The pressure chamber of a steam steriliser is an upright cylinder, 400 mm inside with a 3 mm stainless wall. It needs a closed lower end.

- It joins the cylinder's lower edge permanently, with a smooth inside.
- A 10 mm drain pipe leaves on the axis. All condensate must run to it.
- Pressure inside: up to 2.7 bar at 135 °C. In other stages there is full vacuum.
- Pipes below leave 120 mm under the cylinder's edge in the middle, wall included. Near the edge there is less: on one side the end of the steam generator, a lying drum, comes up to 41 mm under it. Every millimetre used there raises the loading height.
- Salt and culture media get spilt in it, and it is wiped with ethanol.
- 300 a year.

A flat 3 mm disc would be the shallowest end, but at 2.7 bar it would see 0.75 × 0.27 × 200² / 3² = 900 MPa. A hemisphere would carry the pressure best, but it is 200 mm deep and there is room for 120.

A dished end lies between them. The crown radius is 400 mm and the knuckle radius 40 mm. It is 87.5 mm deep inside, and stress in the knuckle is about 0.27 × 400 × 1.54 / (2 × 3) = 28 MPa, where 1.54 is the factor for this knuckle. The slope drains everything to a 10.2 mm hole in the middle. The knuckle passes the steam generator's end with 6 mm to spare.

I spin it from 3 mm 316L, which resists salt better than 304. Spinning needs one simple former, which suits 300 a year. A straight skirt of 10 mm keeps the weld out of the knuckle, and the wall matches the cylinder's for an even butt joint.

CAD program (CadQuery, mm):

```python
"""Chamber bottom, the way up it is fitted.

z = 0 is the lowest point of its inside; the cylinder's lower edge is at z = DISH_H.
"""

from math import asin, cos, pi, sin, sqrt
import cadquery as cq

BORE_R = 200
WALL = 3
CROWN_R, KNUCKLE_R, DISH_SKIRT = 400, 40, 10  # torispherical end
DISH_H = CROWN_R - sqrt((CROWN_R - KNUCKLE_R) ** 2 - (BORE_R - KNUCKLE_R) ** 2) + DISH_SKIRT
PIPE_D = 10


def dish_line(out):
    """Points along the dished end's meridian, out from its inside."""
    turn = asin((BORE_R - KNUCKLE_R) / (CROWN_R - KNUCKLE_R))

    def crown(a):
        return ((CROWN_R + out) * sin(a), CROWN_R - (CROWN_R + out) * cos(a))

    def knuckle(a):
        return (
            BORE_R - KNUCKLE_R + (KNUCKLE_R + out) * sin(a),
            DISH_H - DISH_SKIRT - (KNUCKLE_R + out) * cos(a),
        )

    return [
        (0, -out),
        crown(turn / 2),
        crown(turn),
        knuckle((turn + pi / 2) / 2),
        (BORE_R + out, DISH_H - DISH_SKIRT),
        (BORE_R + out, DISH_H),
    ]


inner, outer = dish_line(0), dish_line(WALL)
result = (
    cq.Workplane("XZ")
    .moveTo(*inner[0])
    .threePointArc(inner[1], inner[2])
    .threePointArc(inner[3], inner[4])
    .lineTo(*inner[5])
    .lineTo(*outer[5])
    .lineTo(*outer[4])
    .threePointArc(outer[3], outer[2])
    .threePointArc(outer[1], outer[0])
    .close()
    .revolve(360, (0, 0, 0), (0, 1, 0))
    .cut(cq.Workplane("XY").circle((PIPE_D + 0.2) / 2).extrude(6, both=True))
)
```
